An indoor voltage transformer for 10 kV metering panels needs a plate that ties its cast block to the panel floor and earths it, with nothing standing out below. Measured from the block's vertical axis, the footprint is 150 mm wide and runs from 175 mm in front to 150 mm behind; M8 floor bolts with 24 mm washers stand 140 mm behind and either 160 or 130 to 140 mm in front, 125 to 131 mm apart across, while four M6 countersunk screws with 13.3 mm heads go up into the block at ±47 mm across and ±42 mm lengthwise, and an M8 earth stud with a 14.5 mm head, countersunk at 90° like the screws, points up 133 mm behind. A line link can pull the block sideways with 500 N at 217 mm above the floor, rooms run from -25 to +40 °C, and 3,000 plates are needed a year.

The bolt patterns decide the openings. Four crosswise slots of 22 x 12 mm at the corners take the 300 mm pitch. Two lengthwise ones, 128 mm apart, take 270 to 280 mm, and their width lets an M8 bolt shift 2 mm sideways, enough for 125 to 131 mm. Only 3.5 mm of steel is left outside the corner slots, so the large washers matter.

The sideways pull loads the far bolts with 500 x 217 / 137.5 = 790 N. If they share it equally, the front one bends half the plate over the 118 mm to the block's screws: 47 N·m on a net 61 x 5 mm is about 183 MPa. S235 yields at 235, and a 4 mm plate would see 286. The M6 countersinks are 3.6 mm deep and leave 1.4 mm of land.

I laser-cut the plate, since a press tool for eleven openings would stand idle most of the year, then zinc-plate it against rust.

The model, in OpenSCAD:

```openscad
// Base plate.

$fn = 96;
eps = 0.01;

WIDTH = 150;
PLATE_FRONT = -175;
PLATE_REAR = 150;
PLATE_T = 5;
PLATE_R = 5;

// for M8 mounting bolts on large washers ISO 7093, at any of the pitches below
SLOT_L = 22;
SLOT_W = 12;
REAR_SLOT_Y = 140;
MOUNT_PITCH = 300;
SHORT_PITCHES = [270, 280];
CROSS_PITCHES = [125, 131];

// DIN 965 M8, welded in as the stud for an earth lug M8
EARTH_AT = [0, 133];
EARTH_HOLE = 9;
EARTH_SINK = 16.4;

// ISO 10642 M6
BASE_X = 47;
BASE_Y = 42;
BASE_HOLE = 6.6;
BASE_SINK = 13.8;

SIDES = [-1, 1];
BASE_POINTS = [for (i = SIDES, j = SIDES) [i * BASE_X, j * BASE_Y]];
CROSS_SLOTS = [
    for (side = SIDES, y = [REAR_SLOT_Y - MOUNT_PITCH, REAR_SLOT_Y])
        [side * (CROSS_PITCHES[1] - SLOT_L + SLOT_W) / 2, y]
];
LONG_SLOTS = [
    for (side = SIDES)
        [side * (CROSS_PITCHES[0] + CROSS_PITCHES[1]) / 4,
         REAR_SLOT_Y - (SHORT_PITCHES[0] + SHORT_PITCHES[1]) / 2]
];

module slot(length, width) {
    hull()
        for (side = SIDES)
            translate([side * (length - width) / 2, 0])
                circle(d = width);
}

// through hole with a 90 degree countersink in the underside
module countersunk_hole(hole, sink) {
    rotate_extrude()
        polygon([
            [0, -eps],
            [sink / 2 + eps, -eps],
            [hole / 2, (sink - hole) / 2],
            [hole / 2, PLATE_T + eps],
            [0, PLATE_T + eps]
        ]);
}

module outline() {
    difference() {
        translate([0, (PLATE_FRONT + PLATE_REAR) / 2])
            offset(r = PLATE_R)
                square([WIDTH - 2 * PLATE_R, PLATE_REAR - PLATE_FRONT - 2 * PLATE_R], center = true);
        for (point = CROSS_SLOTS)
            translate(point)
                slot(SLOT_L, SLOT_W);
        for (point = LONG_SLOTS)
            translate(point)
                rotate(90)
                    slot(SLOT_L, SLOT_W);
    }
}

module plate() {
    difference() {
        linear_extrude(height = PLATE_T)
            outline();
        for (point = BASE_POINTS)
            translate(point)
                countersunk_hole(BASE_HOLE, BASE_SINK);
        translate(EARTH_AT)
            countersunk_hole(EARTH_HOLE, EARTH_SINK);
    }
}

plate();
```
